The back of our robot hand has a shallow opening that needs a removable lid, which also covers the screw heads inside it. Customers see this face first.

Datum: the wrist axis, with x toward the little finger and z toward the fingertips, both from the middle of the wrist.
- The opening is about 80 mm wide and 55 mm high, with rounded corners. Its floor lies 8 mm behind the axis plane and is 1.8 mm thick.
- The hand's outer surface, which the lid continues, is domed: about 17 mm behind that plane in the middle, about 11 mm at the opening's edge on the thumb's side and about 9.7 mm at its edge on the little finger's side.
- No screw may show. M2 screws come through the floor from inside at x, z = (-12, 51), (15.5, 51), (-9, 67) and (13, 67).
- The heads to be covered are five M2.5 button heads, 4.7 mm across and 1.4 mm high. They stand on the floor at x, z = (-20.5, 73), (-0.3, 75), (19.9, 65), (-23.5, 49) and (-23.5, 59), and the lid must clear them.

It takes knocks and handling but no working load. Mass counts, because the arm carries it. 200 a year.

A solid lid would be over 9 mm thick in the middle, which is too heavy for a piece that carries nothing. I hollow it from behind to a wall of about 1.4 mm that follows the dome. A rim 1.9 to 2.6 mm wide, narrowest at the bottom, stays full depth and rests on the floor almost all round.

It is milled from 6061 and anodised, which gives a metal face without tooling at 200 a year. The outline is drawn in to leave a gap to the opening, of about 0.4 mm at the top and 0.3 mm at the bottom.

The hidden screws need thread well below the skin, so four bosses stand inside. They are 4.5 mm across at the floor and flare toward the skin, where they join it on a broad root. The M2 threads are 3.8 mm deep and stop far short of the outside, so nothing shows through.

The model, in build123d:

```python
"""Back panel."""

import functools
import math
from bisect import bisect
from itertools import accumulate
from build123d import *

THREAD = {1.6: (0.35, 1.25, 1.8, 0), 2: (0.4, 1.6, 2.2, 4.5), 2.5: (0.45, 2.05, 2.7, 5.6), 3: (0.5, 2.5, 3.4, 6.72), 4: (0.7, 3.3, 4.5, 0), 6: (1, 5, 6.6, 0)}
PARTING = 4
HAND_ROWS = [
    (9, -29, 24, -9, 9, 6, 0.02), (17, -29.8, 24.8, -10.3, 9.8, 6, 0.05), (23.5, -30.6, 25.8, -13, 11.5, 5.5, 0.15), (28, -33.6, 30, -15.4, 13.5, 5, 0.22),
    (33, -37, 33.1, -16.2, 15, 5, 0.24), (42, -41.5, 37.1, -16.8, 16.5, 5, 0.25), (51, -44.3, 39.8, -17.2, 17.5, 5, 0.26), (62, -46.3, 41.7, -17.3, 18, 5, 0.27),
    (75, -47.3, 42.9, -17, 18.5, 5, 0.27), (87, -47.1, 43.5, -16.2, 18.5, 5, 0.27), (99, -45.5, 43.2, -14.5, 18, 5, 0.27)]
PANEL_SEAT, PANEL_GAP = -8, 0.35
PANEL = [(-42, 82.2, 11), (39.4, 82.2, 11), (36.8, 52, 70), (29.6, 31.2, 8), (-1, 25.6, 85), (-31.5, 31.8, 8), (-39, 52, 70)]
PANEL_WALL, PANEL_RIM = 1.4, 2.5
PANEL_SCREWS, PANEL_BOSS_D = [(-12, 51), (15.5, 51), (-9, 67), (13, 67)], 4.5
ADD, CUT, KEEP = Mode.ADD, Mode.SUBTRACT, Mode.INTERSECT
X, Y, Z = Vector(1, 0, 0), Vector(0, 1, 0), Vector(0, 0, 1)
FAR = 60


def outline(corners):
    """A sketch through corners (u, v) or (u, v, radius)."""
    spots, runs = [Vector(c[0], c[1]) for c in corners], []
    for k, corner in enumerate(corners):
        here = spots[k]
        back, on = (spots[k - 1] - here).normalized(), (spots[(k + 1) % len(spots)] - here).normalized()
        half = math.radians(back.get_angle(on)) / 2
        if len(corner) > 2 and corner[2] and half < 1.57:
            r = corner[2]
            runs.append([here + back * (r / math.tan(half)), here + (back + on).normalized() * (r / math.sin(half) - r), here + on * (r / math.tan(half))])
        else:
            runs.append([here])
    edges = []
    for run, following in zip(runs, runs[1:] + runs[:1]):
        if len(run) == 3:
            edges.append(Edge.make_three_point_arc(*run))
        if (following[0] - run[-1]).length > 1e-6:
            edges.append(Edge.make_line(run[-1], following[0]))
    return Face(Wire(edges))


def slab(axis, start, end, sketch, mode=ADD):
    """Extrudes a sketch along "x" (drawn in y, z), "y" (x, z) or "z" (x, y)."""
    plane, way = {"x": (Plane.YZ.offset(start), X), "y": (Plane.XZ.offset(-start), Y), "z": (Plane.XY.offset(start), Z)}[axis]
    return extrude(plane * sketch, amount=abs(end - start), dir=way * math.copysign(1, end - start), mode=mode)


def turned(corners, at=(0, 0, 0), along=Z, mode=ADD):
    """Revolves corners (radius, height) about an axis."""
    return revolve(Plane(at, z_dir=along).location * (Plane.XZ * outline(corners)), Axis(at, along), mode=mode)


def hole(at, along, d, depth, lead=0, point=False):
    """A hole from a face, with a lead-in chamfer, and the drill's point if it is blind."""
    r = d / 2
    mouth = [(0, 0), (r + lead, 0), (r, lead)] if lead else [(0, 0), (r, 0)]
    turned([*mouth, (r, depth), (0, depth + 0.182 * d * point)], at, along, CUT)


def tapped(at, along, d, depth):
    """A blind thread, drilled two pitches deeper."""
    pitch, drill = THREAD[d][:2]
    hole(at, along, d, depth)
    hole(at, along, drill, depth + 2 * pitch, point=True)


def section(z, x0, x1, back, palm, n, crown, mid=0, side=0, count=20, relief=None):
    """The outline at height z, widest at y = mid. side -1 or 1: only the back or the palm half."""
    edges = []
    for high, bow in ((palm - mid, 0), (back - mid, crown)):
        fine = []
        for k in range(401):
            t = math.copysign(abs(math.cos(k * math.pi / 400)) ** (2 / n), 200 - k) if k != 200 else 0
            rise = math.sin(k * math.pi / 400) ** (2 / n) * (1 - bow * t * t) if 0 < k < 400 else 0
            fine.append(Vector((x0 + x1) / 2 + t * (x1 - x0) / 2, mid + high * rise, z))
        run = [0, *accumulate((b - a).length for a, b in zip(fine, fine[1:]))]
        spots = [(bisect(run, s := run[-1] * k / count) - 1, s) for k in range(1, count)]
        points = [fine[0], *(fine[i] + (fine[i + 1] - fine[i]) * ((s - run[i]) / (run[i + 1] - run[i])) for i, s in spots), fine[-1]]
        if relief:
            points = [p + Y * relief(p.X, z, math.copysign(1, high)) for p in points]
        ways = [Y * math.copysign(run[-1] / count, way * high) for way in (1, -1)]
        edges.append(Edge.make_spline(points, ways, parameters=list(range(count + 1)), scale=False))
    return Wire([edges[side < 0], Edge.make_line((x0, mid, z), (x1, mid, z))] if side else edges)


def even(rows, count):
    """Rows at even steps, on curves that pass through the given ones and never overshoot them."""
    steps = [math.hypot(b[0] - a[0], max(abs(v - u) for u, v in zip(a[1:5], b[1:5]))) for a, b in zip(rows, rows[1:])]
    rates = [[(v - u) / h for u, v in zip(a, b)] for a, b, h in zip(rows, rows[1:], steps)]
    slopes = [rates[0], *([2 * p * q / (p + q) if p * q > 0 else 0 for p, q in zip(a, b)] for a, b in zip(rates, rates[1:])), rates[-1]]
    out = []
    for i in range(count):
        s, k = i * sum(steps) / (count - 1), 0
        while k < len(steps) - 1 and s > steps[k]:
            s, k = s - steps[k], k + 1
        t, h = s / steps[k], steps[k]
        out.append([(1 + 2 * t) * (1 - t) ** 2 * a + t * (1 - t) ** 2 * h * p + t * t * (3 - 2 * t) * b + t * t * (t - 1) * h * q for a, b, p, q in zip(rows[k], rows[k + 1], slopes[k], slopes[k + 1])])
    return out


def skin(rows, sections, wall=0, **form):
    """A smooth solid along z through the rows; with wall, the room inside it."""
    rows = [(z, x0 + wall, x1 - wall, back + wall, palm - wall, n, crown) for z, x0, x1, back, palm, n, crown in rows]
    return Solid.make_loft([section(*row, **form) for row in even(rows, sections)])


@functools.cache
def hand_skin(side, wall=0):
    return skin(HAND_ROWS, 24, wall, mid=PARTING - side * bool(wall), side=side, count=28)


def panel_outline(grow=0):
    middle = [sum(c[k] for c in PANEL) / len(PANEL) for k in (0, 1)]
    size = [(max(c[k] for c in PANEL) - min(c[k] for c in PANEL)) / 2 for k in (0, 1)]
    return outline([(*(c[k] + grow * (c[k] - middle[k]) / size[k] for k in (0, 1)), c[2] + grow) for c in PANEL])


with BuildPart() as room:
    add(hand_skin(-1, PANEL_WALL))
    slab("y", -FAR, 0, panel_outline(-PANEL_RIM), KEEP)
    for x, z in PANEL_SCREWS:
        turned([(0, 0), (PANEL_BOSS_D / 2, 0), (PANEL_BOSS_D / 2 + 4, 12), (0, 12)], (x, PANEL_SEAT, z), -Y, CUT)
with BuildPart() as panel:
    add(hand_skin(-1))
    slab("y", -FAR, PANEL_SEAT, panel_outline(-PANEL_GAP / 2), KEEP)
    add(room.part, mode=CUT)
    for x, z in PANEL_SCREWS:
        tapped((x, PANEL_SEAT, z), -Y, 2, 3.8)

result = panel.part
```
